Behind the iron core of a kicking solenoid runs a rod that guides the plunger, carries its return spring and pulls it to a stop. That rod is wanted here.

Datum: the core's rear face; distances run rearward.
- Core: M5 x 0.5 thread, 7.8 mm deep, on the axis, countersunk to 5.3 mm.
- Guide: a fixed 6.3 mm hole. The stroke is 20 mm.
- Spring: 7 mm inside diameter, ahead of a stop washer at 38 mm.
- Behind that: washer, rubber buffer of 6.2 mm bore and second washer, ending at 61.2 mm. An M6 self-locking nut, 7 mm high, holds them.
- Room: nothing beyond 71 mm.
- Load: 1 kN of tension at each kick without a ball, thousands of times.
- The rod enters the coil's field and must not pull against the core. Every gram slows the shot.
- It must be possible to turn the whole plunger from the rear when screwing it together.
- 6 a year.

A steel rod would be drawn by the coil and weigh about 16 g. In 7075 it is non-magnetic and weighs about 6 g. It is turned from drawn 6 mm bar, whose surface already suits the 6.3 mm guide and the inside of the spring.

The front stud is M5 x 0.5, 7 mm long, and pulls up on the shoulder. Behind its thread the neck is 4.3 mm, the weakest section: 1 kN / 14.5 mm² = 69 MPa. Since this repeats, the neck's corner at the shoulder has a 0.5 mm radius.

At the rear, 11 mm of M6 thread takes the nut. On its 20 mm² the same load is 50 MPa. The rod is 69.7 mm long from the shoulder, so 1.5 mm stands out of the nut for its locking ring to grip fully, and the end stays inside the room. A slot 1 mm wide and 1.2 mm deep takes the driver.

The model, in build123d:

```python
"""Kicker tail."""

from math import hypot
from build123d import *

RELIEF_W = 1
PLUNGER_THREAD, NECK_D, NECK_W, NECK_R = 5, 4.3, 1.5, 0.5  # fine studs of the round plunger, whose relief is rounded against fatigue
DRIBBLER_Y = -70.5
CHEEK_R = 6
FACE_Y = DRIBBLER_Y - CHEEK_R
KICK_OUT = 10
KICK_L = 12.5
ROD_L = 40
STUD_L = 7
ROD_Y = FACE_Y + KICK_L
IRON_L = 30
TAIL_Y = ROD_Y + ROD_L + IRON_L
REAR_Y = 17
REAR_T = 17
TAIL_D = 6
WASHER, WASHER_Y = (12, 6.4, 1.6), REAR_Y + REAR_T + KICK_OUT
KICK_BUFFER = (12, 6.2, 20)  # between two washers: it stops an empty kick of 3.6 J in 7 mm with 1 kN, which is 50 MPa in the tail's thread
TAIL_NUT = (TAIL_D, 10, 7, 5.2)
TAIL_END = 1.5
TAIL_EDGE = 0.7
TAIL_SLOT_W, TAIL_SLOT = 1, 1.2  # for the driver that turns the whole plunger
DOWN = (Align.CENTER, Align.CENTER, Align.MAX)


def half_section(points, necks=()):
    """The sketch that is revolved about z, from (radius, height) corners; those in necks are rounded."""
    with BuildSketch(Plane.XZ) as section:
        Polygon(*points, align=None)
        if necks:
            fillet(corners_near(section, *necks), NECK_R)
    return section.sketch


def corners_near(sketch, *points):
    return [min(sketch.vertices(), key=lambda v: hypot(v.X - x, v.Y - y)) for x, y in points]


def plunger_stud(z, length):
    """Corners of a stud with the plunger's fine thread, from the shoulder at z to the tip; a negative length points down."""
    way, r = 1 if length > 0 else -1, PLUNGER_THREAD / 2
    return [(NECK_D / 2, z), (NECK_D / 2, z + way * RELIEF_W), (r, z + way * NECK_W), (r, z + length - way * 0.4), (r - 0.4, z + length), (0, z + length)]


TAIL_NUT_Y = WASHER_Y + 2 * WASHER[2] + KICK_BUFFER[2]
TAIL_L = TAIL_NUT_Y + TAIL_NUT[2] + TAIL_END - TAIL_Y

r, front = TAIL_D / 2, plunger_stud(0, -STUD_L)
with BuildPart() as tail:
    revolve(half_section([*front[::-1], (r, 0), (r, TAIL_L - TAIL_EDGE), (r - TAIL_EDGE, TAIL_L), (0, TAIL_L)], front[:1]), Axis.Z)
    with Locations((0, 0, TAIL_L)):
        Box(TAIL_D, TAIL_SLOT_W, TAIL_SLOT, align=DOWN, mode=Mode.SUBTRACT)

result = tail.part
```
